- A thumb button, the second lock of a drone's quick release. Should the clamp slip, two of them hold a load of 165 N.
- Datum: the receiver's axis and mouth; z runs inward from the mouth, y outward from the axis.
- It rocks on a 3 mm cross pin at y = 22.5, z = 17, in a channel 11.3 wide whose floor is at y = 19.2. The channel starts at z = 9, and a window in its floor runs from z = 16.5 to 26.8.
- The plug fills a bore of radius 15. Its groove has a root radius of 13.5, from z = 19 to 24.5.
- A spring, 3.4 mm outside and 8 mm long as fitted, stands at y = 17, z = 12.6 and pushes outward.
- Pressing near the mouth must free the plug; a pull on the plug must not.
- Four an aircraft, 800 a year.

A hook in the plug's groove does the locking. A pull must tighten it, so where it bears matters. The hook reaches in to y = 13.8, well inside the pin at 22.5. A plug pulled toward the mouth then presses it inward, and a heel beyond the window, which rests on the channel's floor, holds it there.

The hook enters the groove by 1.2 mm. On a round plug that gives about 9 mm² of contact, so half of 165 N makes some 9 MPa. 6061-T6 does, and bar suits 800 a year.

Pressing the end near the mouth turns the button 15°, until its sloping underside meets the floor. The hook's tip then stands at y = 15.4, clear of the bore.

All this is one side profile, 11 mm thick, which leaves 0.3 mm in the channel. It is milled and the pin's hole reamed to 3.05 in one set-up. The spring's blind hole is drilled from the back and leaves 2 mm under the thumb.

The part in CadQuery (millimetres):

```python
"""Release button. A pull on the plug draws the hook in, until the heel bears on the channel's floor; pressed, its toe does."""

import math
import cadquery as cq

LATCH_PIN_D = 3
PIN_PLAY = 0.05
SLIT_W = 1
COLLAR_H = 8
BUTTON_Y = 27
BUTTON_W = 11
BUTTON_TURN = 15
BUTTON_PIN = (22.5, 17)
CHANNEL_FLOOR = 19.2
HOOK_TIP = (13.8, 22.7)
HOOK_WINDOW = (16.5, 26.8)
BUTTON_SPRING, SPRING_SEAT = (3.4, 0.4, 8), (17, 12.6)  # outside, wire, fitted length; where it stands

(y, z), (tip, top), toe, turn = BUTTON_PIN, HOOK_TIP, COLLAR_H + SLIT_W + 0.5, math.radians(BUTTON_TURN)
under = y + (CHANNEL_FLOOR - y + (z - toe) * math.sin(turn)) / math.cos(turn)
back, heel = CHANNEL_FLOOR + 1.2, HOOK_WINDOW[1] + 2

button = (
    cq.Workplane("YZ")
    .polyline([(under, toe), (BUTTON_Y, toe), (BUTTON_Y, heel), (CHANNEL_FLOOR, heel), (CHANNEL_FLOOR, top), (tip, top), (tip, top - 0.6), (tip + 2.7, z + 2.6),
               (back, z + 2.6), (back, z - 3)])
    .close()
    .extrude(BUTTON_W / 2, both=True)
    .edges(
        cq.selectors.NearestToPointSelector((0, CHANNEL_FLOOR, top))
        + cq.selectors.NearestToPointSelector((0, back, z + 2.6))
    )
    .fillet(1.6)
    .edges("|X and >Y")
    .fillet(1)
)

pin_hole = (
    cq.Workplane("YZ", origin=(0, y, z))
    .circle((LATCH_PIN_D + PIN_PLAY) / 2)
    .extrude(BUTTON_W, both=True)
)
spring_hole = (
    cq.Workplane("XZ", origin=(0, *SPRING_SEAT))
    .circle((BUTTON_SPRING[0] + 0.2) / 2)
    .extrude(-BUTTON_SPRING[2])
)

result = button.cut(pin_hole).cut(spring_hole)
```
